This is the rear section of a chassis that slides into a 75 mm bore. It carries two battery packs, 215 g each, one above and one below the centre plane. 25 a year, no moulds.

Datum: the chassis axis and the middle of the pack pattern. Each pack comes in a holder with 3 mm ears, 9.4 mm wide and round-ended. Shared M3 bolts stand at 44 x 63 mm and 109 mm apart on the centre line. A holder is 116 mm over its end ears and slides in from the near side. It stands 31.5 mm high while sliding.

The front face meets a ring, 74 mm outside and 55 mm inside, with four M3 holes on a 64 mm circle at 45 degrees. That ring has two sockets, 4.4 mm wide and 2 mm deep, at radius 32.25 mm, at 90 and 255 degrees, counted from the far side up over the top.

Two thermistors, 4 x 3.7 x 2.4 mm, must feel both packs. Leads leave forward. A hand may lean on top with 100 N.

The holders set the length: 116 mm over the ears, a 1.5 mm fillet at each tray root and two 3 mm rings make 125 mm. They set the height too. Half the 2.5 mm tray plus 31.5 mm is 32.75 mm, so the rails' undersides lie at 33 mm.

It is one piece of sintered PA12, built upright on its rear ring so that the rings come out round. Forks on the tray's far side guide the ears with 0.2 mm a side and stop them over their holes. The end bolts lie under the rails, so each rail has 6.5 mm holes that pass a 5.7 mm screw head.

The thermistors sit in pockets through the tray, between the middles of both packs. Grooves 1.4 mm deep take their leads to a notch at the front. A rail pressed by a hand comes to rest on the holder. Two 4 mm pegs on the front ring enter the neighbour's sockets.

The part in FreeCAD (millimetres):

```python
"""Battery bay. x runs forward from its rear face, so the middle of the pack pattern lies at x = 62.5; y (to the far side) and z (up) start at the chassis axis."""

import math
import FreeCAD as App
import Part
from FreeCAD import Vector

M3_CLEAR = 3.4
LEAD_IN, EDGE_R = 0.4, 0.6
BATTERY_BAY = 125
RING_D, RING_BORE, RING_T = 74, 55, 3  # slides in the 75 mm bore of a 3 inch housing tube
RING_PCD = 64
RAIL_W = 23
RAIL_FLAT = 33
RAIL_ROOT_R = 1
TRAY_W, TRAY_T, TRAY_ROOT_R = 73, 2.5, 1.5
NOTCH_W, NOTCH_DEPTH, NOTCH_Y, NOTCH_R = 15, 7.5, 13.5, 5.5
BOLT_X, BOLT_Y, END_BOLT_X = 22, 31.5, 54.5  # from the middle of a long bay
DRIVER_HOLE, SPARE_HOLE, SPARE_HOLE_X = 6.5, 4.5, 43
PEG_D, PEG_H = 4, 1.8  # pegs that pilot each joint
PEG_ANGLES = (90, 255)  # not opposite, so that a bay seats one way up only
SEAT, SEAT_PLAY, SEAT_GAP, SEAT_MOUTH = (15, 6, 2), 0.2, 7, 1  # forks on the trays, which guide and stop the holders' far ears
TRAY_WINDOW, TRAY_WINDOW_X = (32, 28), -20  # lightening window between the packs
THERMISTOR, THERMISTORS_Y = (4, 3.7, 2.4), (-8, -13.5)  # Semitec 103AT heads, bedded in the tray between the middles of both packs
THERMISTOR_PLAY, THERMISTOR_GROOVE = 0.2, (2.4, 1.4)  # wide, deep: their twin leads run under the upper pack to the near notch
EAR_W = 9.4
TRAY_TOP = TRAY_T / 2
SIDE_BOLTS = [(x, y) for x in (-BOLT_X, BOLT_X) for y in (-BOLT_Y, BOLT_Y)]
BAND_BOLTS = SIDE_BOLTS + [(-END_BOLT_X, 0), (END_BOLT_X, 0)]
FORWARD = Vector(1, 0, 0)


def on_circle(diameter, first=45):
    return [(diameter / 2 * math.cos(math.radians(a)), diameter / 2 * math.sin(math.radians(a))) for a in range(first, 360, 90)]


def centred_box(length, width, height, x=0, y=0):
    return Part.makeBox(length, width, height, Vector(x - length / 2, y - width / 2, -height / 2))


def rounded_box(length, width, height, radius, x=0, y=0):
    """A centred box with rounded upright edges."""
    box = centred_box(length, width, height, x, y)
    return box.makeFillet(radius, [e for e in box.Edges if e.BoundBox.ZLength > height / 2])


def upright_hole(diameter, x, y):
    return Part.makeCylinder(diameter / 2, 2 * RING_D, Vector(x, y, -RING_D))


def cage(length, rail_width, holes):
    """Two rings and two rails, with the holes and pegs of the bay joints."""
    # the seam of the cylinder lies at the far side, clear of the rails
    frame = Part.makeCylinder(RING_D / 2, length).rotated(Vector(0, 0, 0), Vector(1, 1, 1), 120)
    for side in (-1, 1):
        y = side * (rail_width + RING_D) / 2
        frame = frame.cut(rounded_box(length - 2 * RING_T, RING_D, 2 * RING_D, RAIL_ROOT_R, length / 2, y))
    frame = frame.cut(centred_box(length - 2 * RING_T, rail_width + 4 * RAIL_ROOT_R, 2 * RAIL_FLAT, length / 2))
    frame = frame.removeSplitter()
    frame = frame.cut(Part.makeCylinder(RING_BORE / 2, length, Vector(0, 0, 0), FORWARD))
    for hole in holes:
        frame = frame.cut(hole)

    rims = [f for f in frame.Faces if isinstance(f.Surface, Part.Cylinder) and f.Surface.Radius >= RING_BORE / 2 - 0.01]
    edges = [e for f in rims for e in f.Edges if not isinstance(e.Curve, Part.Line) or e.Length > RING_T + 0.01]
    frame = frame.makeFillet(EDGE_R, edges)

    for y, z in on_circle(RING_PCD):
        frame = frame.cut(Part.makeCylinder(M3_CLEAR / 2, length, Vector(0, y, z), FORWARD))
    mouths = [e for e in bolt_holes(frame) if e.CenterOfMass.x < 0.01 or e.CenterOfMass.x > length - 0.01]
    frame = frame.makeChamfer(LEAD_IN, mouths)

    peg_radius = (RING_D + RING_BORE) / 4
    for angle in PEG_ANGLES:
        a = math.radians(angle)
        place = Vector(length, peg_radius * math.cos(a), peg_radius * math.sin(a))
        peg = Part.makeCylinder(PEG_D / 2, PEG_H, place, FORWARD)
        peg = peg.makeChamfer(LEAD_IN, [e for e in peg.Edges if e.CenterOfMass.x > length + PEG_H - 0.01])
        frame = frame.fuse(peg)
    return frame


def bolt_holes(part):
    """The rims of the M3 holes."""
    return [e for e in part.Edges if isinstance(e.Curve, Part.Circle) and abs(e.Curve.Radius - M3_CLEAR / 2) < 0.01]


def cable_notches(*ends):
    """The two cable notches at each of these ends of a tray."""
    return [rounded_box(2 * NOTCH_DEPTH, NOTCH_W, 2 * TRAY_T, NOTCH_R, x, y) for x in ends for y in (-NOTCH_Y, NOTCH_Y)]


def tray(length, notched_ends, holes):
    plate = centred_box(length - 2 * EDGE_R, TRAY_W, TRAY_T, length / 2)
    plate = plate.makeFillet(EDGE_R, [e for e in plate.Edges if e.BoundBox.XLength > length / 2])
    plate = plate.fuse(centred_box(length, RING_BORE + RING_T, TRAY_T, length / 2)).removeSplitter()
    for hole in cable_notches(*notched_ends) + holes:
        plate = plate.cut(hole)
    return plate.makeChamfer(LEAD_IN, bolt_holes(plate))


def ear_seats(length):
    """Forks above and below a long tray, open toward the near side, from which the holders slide in."""
    height = TRAY_TOP + SEAT[2]
    far = TRAY_W / 2 - EDGE_R - BOLT_Y
    near = far - SEAT[1]
    outer, inner = SEAT[0] / 2, SEAT_GAP / 2
    r = EAR_W / 2 + SEAT_PLAY
    a = math.acos(inner / r)
    start = Vector(r, 0, -height)
    middle = Vector(r * math.cos(a / 2), r * math.sin(a / 2), -height)
    end = Vector(inner, r * math.sin(a), -height)
    sides = Part.makePolygon([
        end,
        Vector(inner, far, -height),
        Vector(outer, far, -height),
        Vector(outer, near, -height),
        Vector(r + SEAT_MOUTH, near, -height),
        Vector(r, near + SEAT_MOUTH, -height),
        start,
    ])
    outline = Part.Wire(sides.Edges + [Part.Arc(start, middle, end).toShape()])
    prong = Part.Face(outline).extrude(Vector(0, 0, 2 * height))
    fork = [prong, prong.mirror(Vector(0, 0, 0), FORWARD)]
    return [p.translated(Vector(length / 2 + x, BOLT_Y, 0)) for x in (-BOLT_X, BOLT_X) for p in fork]


def rail_holes(length):
    """Driver holes over the end bolts, and spare mounting holes beside them."""
    return [
        upright_hole(diameter, length / 2 + side * x, 0)
        for diameter, x in ((DRIVER_HOLE, END_BOLT_X), (SPARE_HOLE, SPARE_HOLE_X))
        for side in (-1, 1)
    ]


def tray_roots(length):
    """Fillets above and below a long tray, where it meets the rings."""
    r = TRAY_ROOT_R
    y = RING_BORE / 2 + EDGE_R
    start = Vector(RING_T + r, y, TRAY_TOP)
    middle = Vector(RING_T + r - r * math.sqrt(0.5), y, TRAY_TOP + r - r * math.sqrt(0.5))
    end = Vector(RING_T, y, TRAY_TOP + r)
    sides = Part.makePolygon([end, Vector(RING_T - r, y, TRAY_TOP + r), Vector(RING_T - r, y, 0), Vector(RING_T + r, y, 0), start])
    outline = Part.Wire(sides.Edges + [Part.Arc(start, middle, end).toShape()])
    roots = [Part.Face(outline).extrude(Vector(0, TRAY_W / 2 - EDGE_R - y, 0))]
    for normal in (Vector(0, 0, 1), Vector(0, 1, 0), FORWARD):
        roots += [root.mirror(Vector(length / 2, 0, 0), normal) for root in roots]
    return roots


middle_x = BATTERY_BAY / 2
holes = [upright_hole(M3_CLEAR, middle_x + x, y) for x, y in BAND_BOLTS]
window = Part.Ellipse(Vector(middle_x + TRAY_WINDOW_X, 0, -TRAY_T), TRAY_WINDOW[0] / 2, TRAY_WINDOW[1] / 2)
holes.append(Part.Face(Part.Wire(window.toShape())).extrude(Vector(0, 0, 2 * TRAY_T)))
for y in THERMISTORS_Y:
    holes.append(centred_box(THERMISTOR[0] + 2 * THERMISTOR_PLAY, THERMISTOR[1] + 2 * THERMISTOR_PLAY, 2 * TRAY_T, middle_x, y))

bay = cage(BATTERY_BAY, RAIL_W, rail_holes(BATTERY_BAY))
bay = bay.fuse(tray(BATTERY_BAY, (0, BATTERY_BAY), holes))
bay = bay.multiFuse(tray_roots(BATTERY_BAY) + ear_seats(BATTERY_BAY)).removeSplitter()
groove_w, groove_depth = THERMISTOR_GROOVE
for y in THERMISTORS_Y:
    bay = bay.cut(Part.makeBox(BATTERY_BAY / 2, groove_w, groove_depth, Vector(middle_x, y - groove_w / 2, TRAY_TOP - groove_depth)))

result = bay
Part.show(result)
```
